Design a support for a cable chain at the side of a moving steel bed. The bed is 710 mm long and runs in a welding shop.

Coordinates: x from the bed's middle line, y along the bed from -305 at its front end to 405 at its rear end, z from its underside.
- The bed's side face is at x = 190, 59 mm high, with M6 threads at y = -227, -97 and 58, z = 40.
- The chain is 60 mm wide, centred on x = 266, and rests at z = 10. Its fixed end needs four M4 threads, at x = 248 and 284, y = -41.25 and -28.25.
- From there the chain runs toward minus y. Its lower run touches down as far as y = -273.
- Cables of 12 and 7 mm and a 6 mm hose arrive from y = 200 and need support.
- A sheet guard stands beside the chain on M4 threads at x = 219, y = -153 and 95.

The load is a few kilograms of chain and cable. Build rate: 150 a year.

One bent angle does the whole job: an upright leg against the bed and a shelf under the chain. It is laser cut from 4 mm S235, bent once, drilled in a jig and painted.

The shelf's top lies at z = 10. It runs from y = -300, which is 27 mm beyond the chain's last point of contact, to y = 200, where the cables arrive. It reaches out to x = 320, 24 mm past the chain's outer side.

The leg rises to z = 51, so the three holes for M6 screws at z = 40 have 7.7 mm of metal above them.

The thickness follows from the threads. The chain's end and the guard are held by M4 screws tapped straight into the shelf, and 4 mm gives 5.7 turns of thread, so no nuts are needed underneath. Four more 5 mm holes lie near the front end.

The model, in CadQuery:

```python
"""Y chain plate."""

import cadquery as cq

heavy_sheet = 4
y_gauge = 320
bed_beam = 60
bed_thick = 10
bed_side = (y_gauge + bed_beam) / 2
link_pitch = 30.5
link_screws = (13, 36)
y_chain_x = 266
y_chain_start = -50
bed_screw_z = 40
CLEARANCE = {4: 4.5, 5: 5.5, 6: 6.6, 8: 9, 10: 11, 12: 13.5, 16: 17.5}

chain_plate_screws = (-227, -97, 58)
y_plate_span, y_plate_edge = (-300, 200), 320
guard_x = 205
guard_span = (-168, 110)
guard_spots = [(guard_x + 14, guard_span[0] + 15), (guard_x + 14, guard_span[1] - 15)]

wall_inside = bed_side + heavy_sheet
underside = bed_thick - heavy_sheet
wall_top = bed_screw_z + 11

# Bent sheet; the inside radius is one thickness.
bend_x, bend_z = wall_inside + heavy_sheet, bed_thick + heavy_sheet
plate = (
    cq.Workplane("XZ", origin=(0, y_plate_span[1], 0))
    .moveTo(bed_side, wall_top)
    .lineTo(bed_side, bend_z)
    .tangentArcPoint((bend_x, underside), relative=False)
    .lineTo(y_plate_edge, underside)
    .lineTo(y_plate_edge, bed_thick)
    .lineTo(bend_x, bed_thick)
    .tangentArcPoint((wall_inside, bend_z), relative=False)
    .lineTo(wall_inside, wall_top)
    .close()
    .extrude(y_plate_span[1] - y_plate_span[0])
)

tie_holes = (
    cq.Workplane("XY", origin=(y_chain_x, -271, 0))
    .rarray(36, 18, 2, 2)
    .circle(5 / 2)
    .extrude(bed_thick)
)

bed_screw_holes = (
    cq.Workplane("YZ", origin=(bed_side, 0, 0))
    .pushPoints([(y, bed_screw_z) for y in chain_plate_screws])
    .circle(CLEARANCE[6] / 2)
    .extrude(heavy_sheet)
)

# The screws of the chain's end link, M4
link_holes = (
    cq.Workplane("XY", origin=(y_chain_x, y_chain_start + link_pitch / 2, underside))
    .rarray(link_screws[1], link_screws[0], 2, 2)
    .circle(4 / 2)
    .extrude(heavy_sheet)
)

guard_holes = (
    cq.Workplane("XY", origin=(0, 0, underside))
    .pushPoints(guard_spots)
    .circle(4 / 2)
    .extrude(heavy_sheet)
)

result = plate.cut(tie_holes).cut(bed_screw_holes).cut(link_holes).cut(guard_holes)
```
